- Housing of an 80 mm cooling fan: it guides the air and carries the motor.
- Datum: the axis at the rear face; z runs forward, and air flows rearward.
- Mounting: standard fan face, 80 x 80, four holes of 4.4 on a square of 71.5. Thread-forming 5 mm screws enter from behind, through a 2 mm bracket that lies on the rim's rear face. Depth 38 at most.
- Impeller: tips at radius 37.3 from z 14 to 35; hub from z 8.
- Motor: bearing tube 10 across from z 0 to 8, then a 14 mm shoulder. Its driver board, 32 across, starts at z 9. It is bonded in.
- Lead: four 1.2 mm wires from 12 below the axis, leaving at the bottom edge.
- Latch bows below need room from z 10 to 27, between 26 and 38 to each side of the axis, up to 6.7 above the bottom edge.
- Speed up to 4,500 rpm; shocks of 20 g.
- 20,000 a year.

The running speed of 75 Hz and the tip clearance settle this part: the motor must neither rock nor sag. Four struts 7 deep join the rim to a seat 36 across, stiffened by eight ribs. By estimate the first rocking mode is at 119 Hz, to be tested. The bearing tube slides into a 10.1 bore and is bonded, so the plastic bears no press strain.

The frame is moulded in PC V0 with two side slides, which shape the room between the flanges. The duct's bore starts at radius 38.2 and opens forward with the draft, so the blades have about 1.0 at the closest. It flares into the corners at both ends.

The ribs between the flanges stop 7 above the bottom edge, clear of the latch bows.

The lower strut is wider, with a channel 1.4 by 5.2, where the four wires lie edgewise between small gripping ribs. The screws grip only 4 mm of flange.

The part in FreeCAD (millimetres):

```python
"""Fan frame."""

from math import radians, tan
import FreeCAD as App
import Part
from FreeCAD import Vector

DRAFT = 0.6
FAN, FAN_DEPTH, FAN_HOLES, FAN_HOLE_D, FAN_CORNER_R, FAN_FLANGE, FAN_EDGE_R = 80, 38, 71.5, 4.4, 4, 4, 0.5
THROAT_R, MOUTH_FLAT, DUCT_R, DUCT_FROM, DUCT_TO = 38.2, 76.6, 39.9, 8, 28
INLET_R, INLET_L, OUTLET_R, OUTLET_L = 44.5, 8, 42, 5
RIB_X, RIB_T, RIB_TOP = 29.5, 1.5, 33
STRUT_T, STRUT_H, STRUT_OFFSET = 2.4, 7, 8  # deep struts and a ribbed seat keep the motor's rocking well above the running speed
MOTOR_SEAT_R, MOTOR_SEAT_T, RIM_T, SEAT_RIBS, SEAT_RIB_T = 18, 2.4, 1.5, 8, 1.4
TUBE_D = 10
BOSS_D = 14
BOSS_H = 8
BOSS_CHAMFER = 0.7
GLUE_GAP = 0.05
LEAD_AT = 12
LEAD_HOLE = 3.2
CHANNEL_W = 1.4
CHANNEL_H = 5.2
CHANNEL_WALL = 1.3
GRIPS, GRIP_R, GRIP_H = (22, 27, 32, 37), 1, 0.25  # round ribs on alternate sides of the lead's channel hold the wires

ORIGIN, Z = Vector(0, 0, 0), Vector(0, 0, 1)


def prism(points, along):
    """A polygon through the points, extruded along a vector."""
    return Part.Face(Part.makePolygon(points + points[:1])).extrude(along)


def turned(*profile):
    """A solid of revolution about z, through points (r, z)."""
    points = [Vector(0, -r, z) for r, z in profile]
    return Part.Face(Part.makePolygon(points + points[:1])).revolve(ORIGIN, Z, 360)


def lean(depth):
    """What a drafted wall gives way over that depth."""
    return depth * tan(radians(DRAFT))


def fan_outside():
    """Flanges, duct and corner ribs, still solid; drafted along y for two slides."""
    half = FAN / 2
    outside = turned((0, 1), (OUTLET_R + RIM_T, 1), (OUTLET_R + RIM_T, FAN_FLANGE - 0.5), (DUCT_R, DUCT_FROM), (DUCT_R, DUCT_TO),
                     (INLET_R, FAN_DEPTH - FAN_FLANGE + 0.5), (INLET_R, FAN_DEPTH - 1), (0, FAN_DEPTH - 1))
    parts = []
    for face, way in ((0, 1), (FAN_DEPTH, -1)):
        rim = face + way * FAN_FLANGE
        flange = [(-half, face), (half, face), (half, rim), (0, rim + way * lean(half)), (-half, rim)]
        parts.append(prism([Vector(-half, y, z) for y, z in flange], Vector(FAN, 0, 0)))
    tip, root = RIB_T / 2, RIB_T / 2 + lean(RIB_TOP)
    for x in (-RIB_X, RIB_X):
        rib = [(x - tip, -RIB_TOP), (x + tip, -RIB_TOP), (x + root, 0), (x + tip, RIB_TOP), (x - tip, RIB_TOP), (x - root, 0)]
        parts.append(prism([Vector(*p, 0) for p in rib], Vector(0, 0, FAN_DEPTH)))
    outside = outside.multiFuse(parts).removeSplitter()
    end = half - lean(half)
    corners = [(end, -half), (half, 0), (end, half), (-end, half), (-half, 0), (-end, -half)]
    outline = prism([Vector(*p, 0) for p in corners], Vector(0, 0, FAN_DEPTH))
    upright = [e for e in outline.Edges if abs(e.CenterOfMass.z - FAN_DEPTH / 2) < 0.01 and abs(e.CenterOfMass.y) > 1]
    outline = outline.makeFillet(FAN_CORNER_R, upright)
    outside = outside.common(outline).removeSplitter()
    top = max(outside.Faces, key=lambda f: f.CenterOfMass.z)
    return outside.makeFillet(FAN_EDGE_R, top.Edges)


def fan_bore():
    """The way of the air: it flares toward the corners at both ends."""
    throat = FAN_DEPTH - INLET_L
    waist = MOUTH_FLAT / 2
    bottom, top = waist + lean(OUTLET_L), waist + lean(FAN_DEPTH - OUTLET_L)
    flats = [(-bottom, 0), (bottom, 0), (waist, OUTLET_L), (top, FAN_DEPTH), (-top, FAN_DEPTH), (-waist, OUTLET_L)]
    bore = turned((0, 0), (OUTLET_R, 0), (THROAT_R, OUTLET_L), (THROAT_R + lean(throat - OUTLET_L), throat), (INLET_R, FAN_DEPTH), (0, FAN_DEPTH))
    between = prism([Vector(x, -FAN, z) for x, z in flats], Vector(0, 2 * FAN, 0))
    for angle in (0, 90):
        bore = bore.common(between.rotated(ORIGIN, Z, angle))
    return bore


def strut(width):
    """A strut of that width in the lower one's place, widest where the two halves of the mould meet."""
    waist = width / 2
    bottom, top = waist - lean(OUTLET_L), waist - lean(STRUT_H - OUTLET_L)
    section = [(-bottom, 0), (bottom, 0), (waist, OUTLET_L), (top, STRUT_H), (-top, STRUT_H), (-waist, OUTLET_L)]
    return prism([Vector(x - STRUT_OFFSET, 0, z) for x, z in section], Vector(0, -reach, 0))


def motor_seat():
    return turned((0, 0), (MOTOR_SEAT_R - lean(OUTLET_L), 0), (MOTOR_SEAT_R, OUTLET_L), (MOTOR_SEAT_R - lean(STRUT_H - OUTLET_L), STRUT_H), (0, STRUT_H))


def seat_pockets():
    """The hollows between the rim, the boss and the ribs of the motor seat."""
    rim, boss, rib = MOTOR_SEAT_R - RIM_T, BOSS_D / 2, SEAT_RIB_T / 2
    draft = lean(STRUT_H - MOTOR_SEAT_T)
    pockets = turned((boss, STRUT_H), (rim, STRUT_H), (rim - draft, MOTOR_SEAT_T), (boss + draft, MOTOR_SEAT_T))
    section = [(-rib - draft, MOTOR_SEAT_T), (rib + draft, MOTOR_SEAT_T), (rib, STRUT_H), (-rib, STRUT_H)]
    ribs = prism([Vector(-MOTOR_SEAT_R, y, z) for y, z in section], Vector(2 * MOTOR_SEAT_R, 0, 0))
    for k in range(SEAT_RIBS // 2):
        pockets = pockets.cut(ribs.rotated(ORIGIN, Z, k * 360 / SEAT_RIBS))
    return pockets


def lead_way():
    """A hole in the motor seat, and the channel from there down the lower strut and through the rim, where the bracket closes it."""
    r, w = LEAD_HOLE / 2, CHANNEL_W / 2
    draft = lean(CHANNEL_H)
    end = -(FAN / 2 - LEAD_AT + 1)
    section = [(-w, 0), (w, 0), (w - draft, CHANNEL_H), (draft - w, CHANNEL_H)]
    channel = prism([Vector(x, 0, z) for x, z in section], Vector(0, end, 0))
    way = turned((0, 0), (r, 0), (r - draft, CHANNEL_H), (0, CHANNEL_H)).fuse(channel).removeSplitter()
    way = way.translated(Vector(-STRUT_OFFSET, -LEAD_AT, 0))
    grip = turned((0, 0), (GRIP_R, 0), (GRIP_R + draft, CHANNEL_H), (0, CHANNEL_H))
    for k, y in enumerate(GRIPS):
        way = way.cut(grip.translated(Vector(-STRUT_OFFSET + (-1) ** k * (CHANNEL_W / 2 + GRIP_R - GRIP_H), -y, 0)))
    return way


reach, seat = MOUTH_FLAT / 2 + 0.3, TUBE_D / 2 + GLUE_GAP
frame = fan_outside().cut(fan_bore()).fuse(motor_seat())
frame = frame.fuse(strut(CHANNEL_W + 2 * CHANNEL_WALL))
for angle in (90, 180, 270):
    frame = frame.fuse(strut(STRUT_T).rotated(ORIGIN, Z, angle))
frame = frame.removeSplitter().cut(seat_pockets())
frame = frame.fuse(Part.makeCylinder(BOSS_D / 2, BOSS_H)).removeSplitter()
frame = frame.cut(turned((0, 0), (seat + BOSS_CHAMFER, 0), (seat, BOSS_CHAMFER), (seat, BOSS_H - BOSS_CHAMFER), (seat + BOSS_CHAMFER, BOSS_H), (0, BOSS_H)))

hole, mouth = FAN_HOLE_D / 2, FAN_HOLE_D / 2 + 2 * lean(FAN_FLANGE)
fan_hole = turned((0, 0), (mouth, 0), (hole, FAN_FLANGE + 0.1), (hole, FAN_DEPTH - FAN_FLANGE - 0.1), (mouth, FAN_DEPTH), (0, FAN_DEPTH))
for x in (-FAN_HOLES / 2, FAN_HOLES / 2):
    for y in (-FAN_HOLES / 2, FAN_HOLES / 2):
        frame = frame.cut(fan_hole.translated(Vector(x, y, 0)))
frame = frame.cut(lead_way())

result = frame.removeSplitter()
Part.show(result)
```
